- Guides the lead out of a small servo, keeps dust out and takes a pull on the lead. Datum: the case's outer end face, x inwards.
- Lead: flat ribbon of three cores, 1.2 x 3.6, standing upright.
- End wall: 0.9 thick, with a notch 2.4 wide and 5.3 high. The notch is open at the top until a second housing closes it.
- Behind the wall: a bay 4.2 wide and 5.3 high, its corners at the wall R1.05. A circuit board begins at x 3.1.
- Outside: nothing may stand out more than 6, as mounting lugs end there.
- The lead is bent by hand when the servo is fitted.
- Dry, dusty wing; 5,000 a year.

It has to drop into an open notch and then hold by shape, so it is one soft piece, injection moulded in TPE, with a slide for the lead's slot.

The neck is 2.6 x 5.5, 0.1 more a side than the notch, so the closed case squeezes it onto the ribbon. Behind the wall an anchor 4.2 wide and 1.3 thick fills the bay's width and takes the pull. Its front corners have the bay's R1.05. It ends at x 2.2, 0.9 short of the board.

Outside, a flange of 4.5 x 7 x 1.5 covers the notch by about 1 at the sides and 0.85 above and below. From it a nose 4 long tapers from 3.3 x 5.8 to 2.3 x 4.9. It grows softer towards the tip, which spreads the lead's bend. The end stands out 5.5, inside the 6 allowed.

The part in build123d (millimetres):

```python
"""Grommet. Along x, with the case's end face at x = 0."""

from build123d import *

TAB_OUT = 6
BASE_Z = TAB_OUT
SEAM_Z = BASE_Z + 13
LEAD_Z, CORE_D = BASE_Z + 10.35, 1.2
FLANGE_WIDE, FLANGE_HIGH, FLANGE_THICK, GROMMET_OUT, GROMMET_R = 4.5, 7, 1.5, 5.5, 0.4
NOSE_ROOT, NOSE_TIP = (3.3, 5.8), (2.3, 4.9)  # wide, high
END_WALL, NOTCH_WIDE, BAY_WIDE, BAY_R, ANCHOR_THICK, SQUEEZE = 0.9, 2.4, 4.2, 1.05, 1.3, 0.1
NOTCH_Z = 2 * LEAD_Z - SEAM_Z


def rounded_outline(corners):
    """A face through corners (x, y, radius)."""
    with BuildSketch(mode=Mode.PRIVATE) as face:
        Polygon(*[corner[:2] for corner in corners], align=None)
        for x, y, radius in corners:
            if radius:
                fillet(face.vertices().sort_by_distance((x, y, 0))[0], radius)
    return face.sketch


def box_corners(x0, x1, half, radius):
    return [(x0, -half, radius), (x1, -half, radius), (x1, half, radius), (x0, half, radius)]


def prism(face, z0, z1, mode=Mode.ADD):
    extrude(Pos(0, 0, z0) * face, z1 - z0, dir=(0, 0, 1), mode=mode)


def block(x0, x1, half, z0, z1, mode=Mode.ADD):
    with Locations(((x0 + x1) / 2, 0, (z0 + z1) / 2)):
        Box(x1 - x0, 2 * half, z1 - z0, mode=mode)


high = SEAM_Z - NOTCH_Z
with BuildPart() as grommet:
    with BuildSketch(Plane.YZ):
        RectangleRounded(FLANGE_WIDE, FLANGE_HIGH, GROMMET_R)
    extrude(amount=-FLANGE_THICK)
    fillet(grommet.edges().group_by(Axis.X)[0], GROMMET_R - 0.1)
    for x, size in ((-FLANGE_THICK, NOSE_ROOT), (-GROMMET_OUT, NOSE_TIP)):
        with BuildSketch(Plane.YZ.offset(x)):
            RectangleRounded(*size, GROMMET_R)
    loft()
    block(0, END_WALL, NOTCH_WIDE / 2 + SQUEEZE, -high / 2 - SQUEEZE, high / 2 + SQUEEZE)  # the notch squeezes the neck onto the lead
    anchor = box_corners(END_WALL, END_WALL + ANCHOR_THICK, BAY_WIDE / 2, BAY_R)
    prism(rounded_outline([(x, y, radius * (x == END_WALL)) for x, y, radius in anchor]), -high / 2, high / 2)
    with BuildSketch(Plane.YZ):
        SlotOverall(3 * CORE_D, CORE_D, rotation=90)
    extrude(amount=GROMMET_OUT, both=True, mode=Mode.SUBTRACT)

result = grommet.part
```
